- Body of an RJ45 keystone jack; 2,000,000 a year; -10 to 60 °C; UL 94 V-0.
- Datum: middle of the face's lower edge; y rearwards, z up; mm.
- Panel 1.5 thick behind y 8.2, opening 14.7 wide, z -3.3 to 16; entered from behind, freed by one finger under 30 N.
- Plug to IEC 60603-7: underside z 5, end y 8.6, tab caught at y 2.4; 75 N pull, 30 N push.
- Board 1.2 thick, underside z 1.8: 11.9 wide from y 7.8, 18 from 12.1 to 24.2, 14.4 to 26.6; solder tails 0.4 below, in rows at x ±6 and within x ±3.8.
- Contact holder: 11.9 wide, y 2.5 to 11.2, top z 5, with a comb 6.5 wide, y 8.8 to 11.2, up to z 7.2; spring tips 7.6 wide, up to z 7.3; spring loops 7.8 wide, down to z 1.6 ahead of the board.
- Wire blocks' hooks: x ±5.1, 1.4 wide, z 10.5 to 14, slid in 0.9 higher; pull 25 N rearwards at y 10.1.
- Rear cover's barbs: y 21.6, x ±7.5 to ±8.

Panel, plug, board and wire blocks all pull on this one piece, so it is a single ABS V0 moulding that opens along the port, with 0.5° of draft.

A fixed ramp and a cantilever latch hold the panel. The latch is 12 mm wide and about 1.3 mm thick over 12.1 mm. Bending it 1.3 mm takes 3 x 2,300 x 2.2 x 1.3 / 12.1³ = 11 N at the hook, well under 30 N. A finger 5 mm behind the panel has a lever of only 5.6 mm and would need 6 x 2,300 x 2.2 x 1.3 / (5.6² x (3 x 12.1 - 5.6)) = 41 N with a rigid root. But the latch hangs on a leg 1.4 mm thick and 1.6 mm long, which bends too: it adds 5.6 x 12.1 x 1.6 / (2,300 x 2.7) = 0.0175 mm per newton at the hook to the arm's 1.3 / 41 = 0.0317 mm, so the finger needs 1.3 / 0.0492 = 26 N. That is under 30 N with little to spare; lifting the hook from the front is easier. Its root has a 0.8 mm inner radius.

Behind the tab's notch a window, cut from the rear, leaves two shoulders 2.4 mm deep. They shear at about 6 MPa under 75 N.

The wire blocks' hooks pass through slots and drop behind lips 1.1 mm thick, so a cable tug ends in the back wall and not in the thin tray.

The board slides along the tray until two 0.5 mm pawls snap up behind it. Their upright front faces would catch the rear half of the mould, and the flange hides them from the front half, so the mould needs a slide from each side to form them. Lugs underneath give the cover's barbs 0.4 mm of hold. The thick upper corners are cored to avoid sink marks.

The model, in FreeCAD:

```python
"""Housing."""

import FreeCAD as App
import Part
from FreeCAD import Vector
from math import cos, radians, sin, tan

DRAFT = 0.5
SLOPE = tan(radians(DRAFT))
PLAY = 0.1
WALL = 1.2
FACE_W, FACE_H, FACE_R = 14.5, 16, 0.5
WIDTH, FLANGE_Y, BACK_Y = 18.2, 10.3, 11.3
PAD_Y, PAD_H = 9.9, 1.3
HOOK_Y, HOOK_Z, HOOK_FLAT = 8.2, -4.6, 0.7
RAMP_W, RAMP_H, RAMP_L, RAMP_TOP = 8.6, 1.3, 1.5, 0.3
LATCH_W, LATCH_T, LATCH_Z, LATCH_RISE, LATCH_TIP, TIP_BEVEL, TIP_ANGLE = 12, 1.2, -3.3, 0.2, 5.5, 0.5, 42
LATCH_ROOT = 21.7
ROOT_T = 1.4
LATCH_R = 0.8
KEEL_W, KEEL_H, KEEL_TIP = 7, 0.4, 5
MARK_D, MARK_X, MARK_Y, MARK_DEPTH = 0.9, 6.1, 6.7, 0.05
PORT_W, PORT_H, PORT_Z, PORT_L, LEAD_IN, SILL_Y = 11.9, 6.8, 5, 8.6, 0.3, 2.2
KEY_W, KEY_Z, TAB_W, TAB_Z, CATCH_Y = 6.3, 13.5, 4.06, 14.85, 2.4
COMB_Z, COMB_W, WINDOW_Z, BAY_W = 7.3, 8.2, 9.2, 12.1
CORE_W, CORE_X, CORE_Y, CORE_Z = 1.8, 5.2, 1.3, 13.9
TRAY_END = 26.8
TRAY_Z, FLOOR_Z, TROUGH_W, GUTTER_W, GUSSET = 1.8, 1.1, 8.6, 1.7, 0.7
LUG_X, LUG_Y, LUG_W, LUG_H = 7.2, LATCH_ROOT, 1.4, 1.2
PAWL_X, PAWL_Y, PAWL_W, PAWL_H, PAWL_FLAT = 8.2, 24.3, 1.4, 0.5, 0.6
BOARD_T = 1.2
BOARD_TOP = TRAY_Z + BOARD_T
ROW_X = 6
CLAW_X = 5.1
CLAW_W = 1.4
CLAW_TOP = 11
LIP_T, LIP_Z, LIP_H = 1.1, 8.3, 0.8  # the housing's lips, behind which the claws drop
CLAW_LIFT = LIP_H + PLAY
SIDES = (-1, 1)
GROW = PAD_Y / 2 * SLOPE  # the drafted nose has the standard's size halfway along
UNDER_Z = GROW - LATCH_ROOT * SLOPE  # the lowest line of the drafted underside
BAY_EASE = (BACK_Y - SILL_Y) * SLOPE


def band(y0, y1, width, low, high, x=0):
    """A block from depth y0 back to y1 between two heights, centred on x."""
    return Part.makeBox(width, y1 - y0, high - low, Vector(x - width / 2, y0, low))


def drafted(y0, y1, width, low, high, x=0):
    """A block that narrows all round with the draft from y0 to y1."""
    sections = []
    for y, ease in ((y0, 0), (y1, abs(y1 - y0) * SLOPE)):
        left, right = x - width / 2 + ease, x + width / 2 - ease
        bottom, top = low + ease, high - ease
        sections.append(Part.makePolygon([
            Vector(left, y, bottom), Vector(right, y, bottom), Vector(right, y, top), Vector(left, y, top),
            Vector(left, y, bottom),
        ]))
    return Part.makeLoft(sections, True)


def rounded(x, y, z, size, radius):
    """A square outline with round corners at depth y, centred on x and z."""
    inner = size / 2 - radius
    corners = []
    for sx, sz, start in ((1, 1, 0), (-1, 1, 90), (-1, -1, 180), (1, -1, 270)):
        corners.append([
            Vector(x + sx * inner + radius * cos(radians(a)), y, z + sz * inner + radius * sin(radians(a)))
            for a in (start, start + 45, start + 90)
        ])
    edges = []
    for i, corner in enumerate(corners):
        edges.append(Part.Arc(*corner).toShape())
        edges.append(Part.LineSegment(corner[2], corners[(i + 1) % 4][0]).toShape())
    return Part.Wire(edges)


def profile(points, width, x=0):
    """A Y-Z outline, extruded to a width centred on x."""
    outline = Part.makePolygon([Vector(x - width / 2, y, z) for y, z in points + points[:1]])
    return Part.Face(outline).extrude(Vector(width, 0, 0))


def plan(width, y0, y1):
    """A block whose plan outline narrows with the draft from y0 to y1."""
    end = width / 2 - abs(y1 - y0) * SLOPE
    points = [(-width / 2, y0), (width / 2, y0), (end, y1), (-end, y1), (-width / 2, y0)]
    outline = Part.makePolygon([Vector(x, y, HOOK_Z) for x, y in points])
    return Part.Face(outline).extrude(Vector(0, 0, BOARD_TOP - HOOK_Z))


def lead_in(y):
    """The point at depth y on the slope that leads the panel's edge onto the latch's hook."""
    return y, HOOK_Z + (HOOK_Y - HOOK_FLAT - y) * tan(radians(TIP_ANGLE))


def nearest_edge(shape, y, z):
    """The edge whose middle is nearest to a point on the Y-Z plane."""
    return min(shape.Edges, key=lambda edge: edge.CenterOfMass.distanceToPoint(Vector(0, y, z)))


def latch():
    """The housing's cantilever, whose hook snaps over the panel's edge."""
    top, heel, inner = LATCH_Z + LATCH_T, LATCH_Z + LATCH_RISE, LATCH_ROOT - ROOT_T
    arm = profile([(LATCH_TIP, top - TIP_BEVEL), lead_in(LATCH_TIP), (HOOK_Y - HOOK_FLAT, HOOK_Z), (HOOK_Y, HOOK_Z), (HOOK_Y, LATCH_Z),
                   (LATCH_ROOT, heel), (LATCH_ROOT, 0), (inner - LATCH_R / 2, 0), (inner, -LATCH_R / 2), (inner, heel + ROOT_T),
                   (LATCH_TIP + TIP_BEVEL, top)], LATCH_W)
    arm = arm.makeFillet(LATCH_R + ROOT_T, [nearest_edge(arm, LATCH_ROOT, heel)])
    arm = arm.makeFillet(LATCH_R, [nearest_edge(arm, inner, heel + ROOT_T)])
    arm = arm.common(plan(LATCH_W, LATCH_ROOT, LATCH_TIP))
    # A keel preloads the latch in the panel. Its tip meets the panel's edge first,
    # and stops on the nose before a push across can free the ramp
    keel = profile([(KEEL_TIP, top), lead_in(KEEL_TIP), lead_in(LATCH_TIP), (HOOK_Y, LATCH_Z - KEEL_H), (inner - LATCH_T, heel),
                    (LATCH_TIP + TIP_BEVEL, top)], KEEL_W)
    return arm.fuse(keel).removeSplitter()


def tray():
    """The housing's floor behind the flange, which carries the board."""
    part = profile([(BACK_Y, -GROW), (LATCH_ROOT, UNDER_Z), (TRAY_END, UNDER_Z + (TRAY_END - LATCH_ROOT) * SLOPE),
                    (TRAY_END, TRAY_Z), (BACK_Y + GUSSET, TRAY_Z), (BACK_Y, TRAY_Z + GUSSET)], WIDTH)
    part = part.common(plan(WIDTH, BACK_Y, TRAY_END))
    for side in SIDES:
        part = part.cut(band(BACK_Y, TRAY_END, GUTTER_W, FLOOR_Z, BOARD_TOP, side * ROW_X))  # gutters for the terminals' solder joints
    part = part.cut(band(BACK_Y, TRAY_END, 2 * ROW_X, TRAY_Z - BAY_EASE, BOARD_TOP))  # the inner rails are level with the bay's mouth
    for side in SIDES:
        # pawls that snap up behind the board
        part = part.fuse(profile([(PAWL_Y, TRAY_Z), (TRAY_END, TRAY_Z), (PAWL_Y + PAWL_FLAT, TRAY_Z + PAWL_H),
                                  (PAWL_Y, TRAY_Z + PAWL_H)], PAWL_W, side * PAWL_X))
        # lugs for the cover's clips
        part = part.fuse(drafted(LUG_Y, TRAY_END, LUG_W, -LUG_H, 0, side * LUG_X))
    return part.removeSplitter()


def port():
    """The room for the plug, with the stepped notch for its tab."""
    ease = PORT_L * SLOPE / 2
    room = drafted(0, PORT_L, PORT_W + 2 * ease, PORT_Z - ease, PORT_Z + PORT_H + ease)
    room = room.fuse(band(0, CATCH_Y, KEY_W, WINDOW_Z, KEY_Z))
    room = room.fuse(band(0, CATCH_Y, TAB_W, KEY_Z, TAB_Z))
    return room.removeSplitter()


def claw_seat(x):
    """The recess in the port's back wall, ahead of the lip that a block's claw pulls on."""
    lip, top = BACK_Y - LIP_T, BOARD_TOP + LIP_Z
    low = top - LIP_H - 2 * PLAY
    return profile([(PORT_L, low), (lip, low), (lip, top), (PORT_L, top + 2 * PLAY)], CLAW_W + 2 * PLAY, x)


# Nose
housing = drafted(PAD_Y, 0, FACE_W + 2 * GROW, -GROW, FACE_H + GROW)
housing = housing.makeFillet(FACE_R, [edge for edge in housing.Edges if edge.BoundBox.YMin < PAD_Y / 2])
# Flange, with a pad at each corner that bears on the panel
housing = housing.fuse(band(PAD_Y, BACK_Y, WIDTH, -GROW, FACE_H + GROW))
for side in SIDES:
    housing = housing.cut(
        band(PAD_Y, FLANGE_Y, WIDTH - FACE_W - 2 * GROW, PAD_H, FACE_H - PAD_H, side * WIDTH / 2)
    )
# Fixed ramp, tray and latch
ramp = profile([(HOOK_Y - RAMP_L, FACE_H), (HOOK_Y, FACE_H), (HOOK_Y, FACE_H + RAMP_H), (HOOK_Y - RAMP_TOP, FACE_H + RAMP_H)], RAMP_W)
housing = housing.fuse(ramp).fuse(tray()).fuse(latch())
# Port, with a rounded lead-in all round
housing = housing.cut(port()).removeSplitter()
front = min(housing.Faces, key=lambda face: face.CenterOfMass.y)
rim = [wire for wire in front.Wires if not wire.isSame(front.OuterWire)][0]
housing = housing.makeFillet(LEAD_IN, rim.Edges)
# A window from behind leaves the two shoulders that catch the plug's tab
ease = (BACK_Y - CATCH_Y) * SLOPE
housing = housing.cut(drafted(BACK_Y, CATCH_Y, KEY_W + 2 * ease, WINDOW_Z, TAB_Z + ease))
# The thick corners beside it are cored out
depth = BACK_Y - CORE_Y
ease = depth * SLOPE
for side in SIDES:
    mouth = rounded(side * CORE_X, BACK_Y, CORE_Z, CORE_W, FACE_R)
    end = rounded(side * CORE_X, CORE_Y, CORE_Z, CORE_W - 2 * ease, FACE_R - ease)
    housing = housing.cut(Part.makeLoft([mouth, end], True))
# Bay for board and holder, with the sill cored out and a trough for the contacts' loops and solder joints
housing = housing.cut(drafted(BACK_Y, SILL_Y, BAY_W + 2 * BAY_EASE, TRAY_Z - BAY_EASE, PORT_Z + PLAY + BAY_EASE))
housing = housing.cut(band(WALL, SILL_Y, BAY_W, TRAY_Z, PORT_Z - WALL))
housing = housing.cut(drafted(TRAY_END, SILL_Y, TROUGH_W + 2 * (TRAY_END - SILL_Y) * SLOPE, FLOOR_Z, BOARD_TOP))
# Slots through which the blocks' claws pass over their lips
for side in SIDES:
    housing = housing.cut(
        band(PORT_L, BACK_Y, CLAW_W + 2 * PLAY, BOARD_TOP + LIP_Z, BOARD_TOP + CLAW_TOP + CLAW_LIFT + PLAY, side * CLAW_X)
    )
    housing = housing.cut(claw_seat(side * CLAW_X))
# Opening for the holder's comb, whose roof keeps the contacts' tips level and preloaded
housing = housing.cut(band(PORT_L, BACK_Y, COMB_W, PORT_Z, COMB_Z))
# Two round mould marks on the roof
for side in SIDES:
    mark = Part.makeCylinder(
        MARK_D / 2, RAMP_H, Vector(side * MARK_X, MARK_Y, FACE_H - GROW + MARK_Y * SLOPE - MARK_DEPTH)
    )
    housing = housing.cut(mark)

result = housing.removeSplitter()
Part.show(result)
```
